Needed, 300 a year: the cross member of a lift trolley. The trolley has two upright steel side plates, 262 mm high, with 163.3 mm between their inner faces. Your part joins them and takes the pull of the lift chain.

Datum: the middle of the trolley, on your part's front face. Left and right are the trolley's own, as it faces forward; seen from the front, its left is on your right.
- Chain: runs vertically 8.9 mm in front. Its attachment link lies on your face with four M4 screws, 25.4 mm apart across and 12.7 mm in height. It pulls with up to 2,000 N. There is no access behind for nuts.
- Fall arrester: a lug 40 mm high is welded to the front, 61 mm left and 29 mm down. Its rope is rated for 100 kg, and pulls upward 70 mm in front of your face.
- Leads: a bundle 16 mm thick passes through, 68 mm right and 46 mm up, and must not chafe.

The load hangs off to one side and racks the trolley with 53 N m.

Two side plates with a load off to one side want to shift against each other. A deep flat plate between them resists that, so I make the bridge 163.3 mm wide and 140 mm high and weld it in along both edges. It is laser-cut from 6.35 mm S235, the same kind of steel as its neighbours, so it welds easily.

The chain's pull lies almost in the plate's plane and hardly stresses it. The thickness serves the four M4 threads, which get nine turns each, so no nuts are needed behind. At 2,000 N each screw carries 500 N across, and about 700 N along from the 8.9 mm offset.

The arrester asks more of the plate than the chain does. 100 kg on its rope, 70 mm in front, twist the plate with 69 N m, against 18 N m from the chain. Over the full height that is about 37 N/mm² of shear, and more right at the lug; S235 yields in shear at about 135. The jerk of a catch comes on top, so the plate must not be made thinner.

The leads pass through a 20 mm hole that takes a snap-in bush. It leaves only 3.6 mm to the plate's edge, but that edge is backed by the side plate. The bush's 24 mm rim comes within 1.7 mm of the side plate, where a weld bead would be in its way. So the weld on that edge runs from the bottom to 30 mm above the middle and stops there; its 100 mm are ample.

The part in FreeCAD (millimetres):

```python
"""Trolley bridge. The origin is the brief's datum; the front is toward -y, the trolley's left toward +x."""

import FreeCAD as App
import Part
from FreeCAD import Vector

SIDES = (1, -1)
T6 = 6.35
DECK_Z = 308
CHAIN_PITCH = 12.7
BUFFER_H = 30
TROLLEY_X = 88
TROLLEY_H = 262
TROLLEY_Z = DECK_Z + BUFFER_H + TROLLEY_H / 2
LINK_SCREWS = [(a * CHAIN_PITCH, b * CHAIN_PITCH / 2) for a in SIDES for b in SIDES]
BRIDGE_H = 140
LEAD_X = -68
LEAD_Z = TROLLEY_Z + 46
LEAD_HOLE = 20


def holes(d, *points):
    return [Part.makeCylinder(d / 2, T6 + 2, Vector(x, -1, z), Vector(0, 1, 0)) for x, z in points]


half_width = TROLLEY_X - T6
plate = Part.makeBox(2 * half_width, T6, BRIDGE_H, Vector(-half_width, 0, -BRIDGE_H / 2))

result = plate.cut(holes(4, *LINK_SCREWS) + holes(LEAD_HOLE, (LEAD_X, LEAD_Z - TROLLEY_Z)))
Part.show(result)
```
